- Holds down a light hollow cover, 0.8 m wide and 0.6 m high, that stands outdoors over electrical equipment.
- It stands on a steel plate 3 mm thick, just inside the cover's wall.
- One M8 x 40 screw comes in level from outside, 50 mm above that plate. It passes a 32 mm long sleeve in the wall, whose inner end bears on this part.
- The cover is taken off for service, and nobody can reach a nut behind the wall.
- Load at the screw: up to 300 N in any direction, from wind or a person pulling.
- 24 a year, two for each cover.

The screw has 40 - 32 = 8 mm left beyond the sleeve, so the lug is 8 mm plate with the M8 thread cut right through it. That does away with a loose nut.

Pulled outward with 300 N at 50 mm height, the foot bends with 15 N m. At 40 mm wide and 8 mm thick (427 mm³) that is 35 MPa, well inside mild steel, which also welds readily to the plate below.

It is laser-cut and then tapped. The sides taper from 40 mm at the foot to 32 mm at the top, since the bending fades upward. The lug ends 66 mm up, 16 mm above the screw, with corners rounded at 14 mm so that the cover slides down over it without catching.

The part in build123d (millimetres):

```python
"""Lug that holds the cover, a hollow rock. It is drawn lying flat: y runs up from the steel plate, and the cover's wall is on the +z side."""

import math
from collections import namedtuple
from build123d import *

LEFT, RIGHT = 1, -1
SIDES = (RIGHT, LEFT)
ON_BASE = (Align.CENTER, Align.CENTER, Align.MIN)
TRUSS_TOP = 1890
TRUSS_BOTTOM = 1620
TRUSS_TUBE = 50
UCP206_HEIGHT = 42.9
NECK_AXIS = (-1500, TRUSS_TOP + 1.5 * TRUSS_TUBE + UCP206_HEIGHT)
HEAD_AXIS = (-1950, 2285)
JAW_AXIS = (-2200, 2265)
ARM_AXIS = (-1350, 1760)
TAIL_AXES = [(600, 1705), (1500, 1635), (2400, 1495)]
EYE, EYE_R = (110, -2488, 2407), 27
Kit = namedtuple("Kit", "d width eye_width eye ball reach thread neck flats spacer plate face screw")
LIGHT = Kit(8, 12, 9, 22, 15.88, 36, 16, 12.5, 14, 4, 10, 37, 25)
HEAVY = Kit(12, 16, 12, 30, 22.23, 50, 22, 17.5, 19, 5, 15, 46, 35)
Motor = namedtuple("Motor", "case depth offset can length shaft key circle screw holes")
WORM_50 = Motor(120, 80, 50, 78, 230, 25, 8, 85, 8, 4)
WORM_40 = Motor(100, 70, 40, 68, 160, 18, 6, 75, 8, 4)
WORM_30 = Motor(80, 56, 30, 54, 125, 12, 4, 65, 6, 4)
WIPER = Motor(88, 62, 38, 60, 105, 12, 4, 50.8, 6, 3)


def frame(origin, x, z):
    return Location(Plane(origin, x, z))


def slant(angle):
    """A direction in the side view, from +y toward +z."""
    return Vector(0, 1, 0).rotate(Axis.X, angle)


def compass(angle):
    return Vector(1, 0, 0).rotate(Axis.Z, angle)


UP, DOWN, FORE, AFT, TO_LEFT, TO_RIGHT = Vector(0, 0, 1), Vector(0, 0, -1), Vector(0, -1, 0), Vector(0, 1, 0), Vector(1, 0, 0), Vector(-1, 0, 0)
TUBE_HALF = TRUSS_TUBE / 2
TRUSS_FLOOR = TRUSS_BOTTOM + TUBE_HALF
STATIONS = [355, 20, -385, -790, -1175]
DECK, KEEL_X = 8, 1  # DECK is the thickness of this lug
FLANK_HINGE = (185, -680, 2020)
HEAD_ROD_Z = 2235
BOOM = 40
SHELF = 5
LID_LEVER = 20
LID_LEAN = 10
LID_EAR = 6
LID_PIN = 4
LID_PLANE = EYE_R + 0.5 + LID_EAR + LID_PIN / 2
Drive = namedtuple("Drive", "place kit motor lever rod swing pose turn elbow", defaults=[1])


def flank_drive(side):
    x, y, z = FLANK_HINGE
    return Drive(frame((side * x, y - side * (WORM_30.depth / 2 + LIGHT.face), z), DOWN, FORE * side), LIGHT, WORM_30, 330, 185, 2.7, -2.5, 180, side)


JAW_SHUT, JAW_TRAVEL = -17, 30
DRIVES = {
    "Neck": Drive(frame((KEEL_X - HEAVY.face, *NECK_AXIS), DOWN, TO_RIGHT), HEAVY, WORM_50, 180, 560, 10.2, 0, 0, -1),
    "Head": Drive(frame((0, HEAD_AXIS[0], HEAD_ROD_Z), compass(6), DOWN), LIGHT, WIPER, 80, 190, 20.3, 0, 186),
    "Jaw": Drive(frame((-BOOM / 2 - LIGHT.face, *JAW_AXIS), slant(70), TO_RIGHT), LIGHT, WIPER, 85, 131, 15.2, JAW_SHUT + JAW_TRAVEL / 2, 70),
    "Arm": Drive(frame((KEEL_X - LIGHT.face, *ARM_AXIS), DOWN, TO_RIGHT), LIGHT, WIPER, 80, 270, 15.3, 0, 180),
    "Tail": Drive(frame((0, TAIL_AXES[0][0], TRUSS_FLOOR + HEAVY.face), compass(-17), UP), HEAVY, WORM_40, 110, 320, 15.3, 0, -73),
    "Flank": flank_drive(LEFT),
    "Lid": Drive(frame((EYE[0], EYE[1] + LID_PLANE, EYE[2]), UP.rotate(Axis.Y, -LID_LEAN), AFT), None, None, LID_LEVER, 40, 30.7, -30, 0),
}


def throw(drive):
    return round(drive.lever * math.sin(math.radians(drive.swing)), 1)


LID_CRANK = 6


def cross_hole(d, at, way, depth):
    with Locations(Location(Plane(at, z_dir=way))):
        Cylinder(d / 2, depth, align=ON_BASE, mode=Mode.SUBTRACT)


def box_section(w, h, wall):
    return {"type": "box", "w": w, "h": h, "wall": wall, "r": 1.5 * wall}


TAPPED_FLANGE_T = 20
FLANGE_BOLTS = [(x, y) for x in (-80, 0, 80) for y in (-85, 85)]


def outline(*corners):
    """A sketch's outline from corners (x, y) or (x, y, radius)."""
    Polygon(*[corner[:2] for corner in corners], align=None)
    for x, y, *radius in corners:
        if radius:
            fillet(vertices().sort_by_distance((x, y))[0], radius[0])


def symmetric(*right):
    outline(*right, *[(-x, *rest) for x, *rest in reversed(right)])


KEEL, KEEL_LUG = (STATIONS[3] - STATIONS[4] - TRUSS_TUBE - 4, TRUSS_TOP - TRUSS_BOTTOM + 40), (40, 32, 18)  # KEEL_LUG is another lug: its width, length and hole
KEEL_SCREWS = [(i * (KEEL[0] / 2 + 2 - KEEL_LUG[2]), j * (TRUSS_TOP - TRUSS_BOTTOM) / 2) for i in SIDES for j in SIDES]
JUNCTION_SCREWS = [(-62, -20), (62, -20)]
CRANK_WALL = 10
TAPPED = {
    "Foot plate": [(16, (x, y, TAPPED_FLANGE_T), DOWN, TAPPED_FLANGE_T) for x, y in FLANGE_BOLTS],
    "Thigh flange": [(16, (x, y, TAPPED_FLANGE_T), DOWN, TAPPED_FLANGE_T) for x, y in FLANGE_BOLTS],
    "Keel plate": [(8, (x, y, DECK), DOWN, DECK) for x, y in KEEL_SCREWS],
    "Junction plate": [(5, (x, y, SHELF), DOWN, SHELF) for x, y in JUNCTION_SCREWS],
    "Lid crank": [(3, (throw(DRIVES["Lid"]), 0, LID_CRANK), DOWN, LID_CRANK), (3, (-7.5, 0, LID_CRANK / 2), TO_LEFT, 5)],
}
for name, drive in list(DRIVES.items())[:-1]:
    kit = drive.kit
    TAPPED[f"{name} crank"] = [(kit.d, (throw(drive), 0, kit.plate), DOWN, kit.plate), (5, (-drive.motor.shaft / 2 - CRANK_WALL, 0, kit.plate / 2), TO_LEFT, CRANK_WALL + 1)]
    for lever in ("Front flank rib", "Rear flank rib") if name == "Flank" else (f"{name} lever",):
        TAPPED[lever] = [(kit.d, (drive.lever, 0, kit.plate), DOWN, kit.plate)]


def tap(name):
    for hole in TAPPED[name]:
        cross_hole(*hole)


ROCK_SCREW_Z = 50
ROCK_LUG = (40, 66)
TAPPED["Rock lug"] = [(8, (0, ROCK_SCREW_Z, DECK), DOWN, DECK)]
BOX = (380, 280, 120)
SKID, SKID_X = box_section(30, 60, 4), 168
SKID_SCREWS = [(side * SKID_X, y) for side in SIDES for y in (-35, 115)]
TAPPED["Skid"] = [(4, (0, -SKID["h"] / 2, BOX[1] / 2 + y), AFT, SKID["wall"]) for _, y in SKID_SCREWS[:2]]

with BuildPart() as lug:
    with BuildSketch():
        symmetric((ROCK_LUG[0] / 2, 0), (ROCK_LUG[0] / 2 - 4, ROCK_LUG[1], 14))
    extrude(amount=DECK)
    tap("Rock lug")

result = lug.part
```
